- Frames one eye of a toy robot and keeps its lens in place.
- Datum: the eye's axis, with heights from the face, positive outward.
- Pocket in the face: 32.8 mm across at height 0, floor at -2.
- Four notches, 90° apart, lead through the pocket: 4.7 mm wide at the bottom, outer wall at radius 17.3 mm, each ending in a ledge at -8 that is raked 12°.
- After fitting, a fixed rib stands at radius 15.4 mm behind each notch, from -7 down.
- Lens: rim 27.6 mm across, from -1.8 to 1.2; dome 22.2 mm across at its foot, rising to 6.4.
- At least 20 mm of the eye must show.
- A child's pull of 90 N along the axis for ten seconds must not free it.
- Pushed in by hand, without tools or glue. 40,000 a year.

Ninety newtons on a ring this small is the whole problem. I share it between four snap arms, 22.5 N each. The barb bears 1.25 mm off the middle of a section 1.5 x 4.35 mm, which gives about 21 MPa with the direct pull, half of ABS's yield. A pad inside the skirt and a gusset carry each root.

The barbs catch 0.6 mm. They are raked like the ledges, so a pull draws them on, and the rib behind leaves 0.4 mm of catch even if an arm leans in.

The arms start under the face, where the tabs stay low. They narrow toward the barb, so the mould's steel shuts at an angle and no slide is needed.

In front, a shallow funnel leads to a 22.4 mm window. Behind it a land holds the lens's rim, inside a 1.3 mm skirt. The gate lies in a 0.4 mm pocket of that skirt, so its stub cannot rub in the face.

The part in CadQuery (millimetres):

```python
"""Bezel."""

import math
import cadquery as cq

DRAFT = 1
SHUT_OFF = 4  # the draft where steel shuts on steel
POCKET_FLOOR = -2
FOOT_Z = POCKET_FLOOR + 0.2  # bezel and lens overtravel to the floor as the barbs catch
TABS = 4
ARM_ANGLES = range(45, 360, 360 // TABS)
NOTCH_R = (11, 17.3)
LEDGE = -8
BEZEL_FOOT_D, BEZEL_D, BEZEL_RIM_D, BEZEL_H, BEZEL_WALL = 31.5, 31.4, 29.4, 3.5, 1.3
WINDOW_D, WINDOW_TOP, WINDOW_LAND, LENS_SEAT_D = 22.4, 1.8, 0.6, 25
ARM_R, ARM_W, ARM_TOP, ARM_FALL, ARM_EDGE_R = 17.1, 5, -0.6, 1.2, 0.3  # a tab lies under the face, and slopes away from the skirt
ARM_T, ARM_END, HEEL_R, GUSSET_H, BARB, BARB_LAND, BARB_RAKE, ROOT_R = 1.5, -9.6, 14.05, 1.4, 0.6, 0.3, 12, 0.4
GATE_POCKET = (3, 0.4)  # in the skirt's foot, running out into its cone, for the gate's vestige
LENS_RIM_TOP = WINDOW_TOP - WINDOW_LAND


def tan(degrees):
    return math.tan(math.radians(degrees))


def arm_taper():
    """A snap arm's width, which narrows from the skirt's foot to the barb."""
    draft = SHUT_OFF - DRAFT
    return (
        cq.Workplane("XY", origin=(ARM_R, 0, ARM_END))
        .rect(6 * ARM_T, ARM_W - 2 * tan(draft) * (FOOT_Z - ARM_END))
        .extrude(BEZEL_H - ARM_END, taper=-draft)
    )


def snap_arm():
    """A tab at the skirt's foot, backed by a pad inside, which turns down into an arm; the barb is raked back, so that a pull draws it onto its ledge."""
    inner, crest, skirt = ARM_R - ARM_T, NOTCH_R[1] + BARB, (BEZEL_FOOT_D - BEZEL_WALL) / 2
    knee, edge = (inner - 0.1, FOOT_Z - GUSSET_H), (ARM_R - 0.08, ARM_TOP - ARM_FALL)
    catch = [(r, LEDGE + (r - NOTCH_R[1]) * tan(BARB_RAKE)) for r in (crest, ARM_R)]
    return (
        cq.Workplane("XZ")
        .polyline([(HEEL_R - 0.1, WINDOW_TOP), (HEEL_R, FOOT_Z - 0.2), knee, (inner, ARM_END), (ARM_R, ARM_END),
                   (crest, LEDGE - BARB_LAND), *catch, edge, (skirt + 0.3, ARM_TOP), (skirt - 0.5, WINDOW_TOP)])
        .close()
        .extrude(ARM_W, both=True)
        .edges(cq.selectors.NearestToPointSelector((edge[0], 0, edge[1])))
        .fillet(ARM_EDGE_R)
        .edges(cq.selectors.NearestToPointSelector((knee[0], 0, knee[1])))
        .fillet(ARM_T)
        .intersect(arm_taper())
    )


window, seat, rim, foot = WINDOW_D / 2, LENS_SEAT_D / 2, BEZEL_RIM_D / 2, BEZEL_FOOT_D / 2
bore, hollow_z = foot - BEZEL_WALL, BEZEL_H - BEZEL_WALL - 0.5

# A funnel in front; behind it the seat for the lens's rim, and a skirt round it
bezel = (
    cq.Workplane("XZ")
    .moveTo(rim - 0.3, BEZEL_H)
    .radiusArc((window, WINDOW_TOP), 9)
    .lineTo(window, LENS_RIM_TOP)
    .lineTo(seat, LENS_RIM_TOP)
    .lineTo(bore - 0.6, hollow_z)
    .lineTo(bore - 0.1, 0)
    .lineTo(bore, FOOT_Z)
    .lineTo(foot, FOOT_Z)
    .lineTo(BEZEL_D / 2, 0)
    .lineTo(rim, BEZEL_H)
    .close()
    .revolve(360, (0, 0, 0), (0, 1, 0))
    .edges(cq.selectors.NearestToPointSelector((0, 0, hollow_z)))
    .fillet(ROOT_R)
)
bezel = bezel.cut(
    cq.Workplane("XY", origin=(foot, 0, FOOT_Z))
    .box(2 * GATE_POCKET[1], GATE_POCKET[0], BEZEL_H - FOOT_Z, centered=(True, True, False))
)
arm = snap_arm()
for angle in ARM_ANGLES:
    bezel = bezel.union(arm.rotate((0, 0, 0), (0, 0, 1), angle))

result = bezel
```
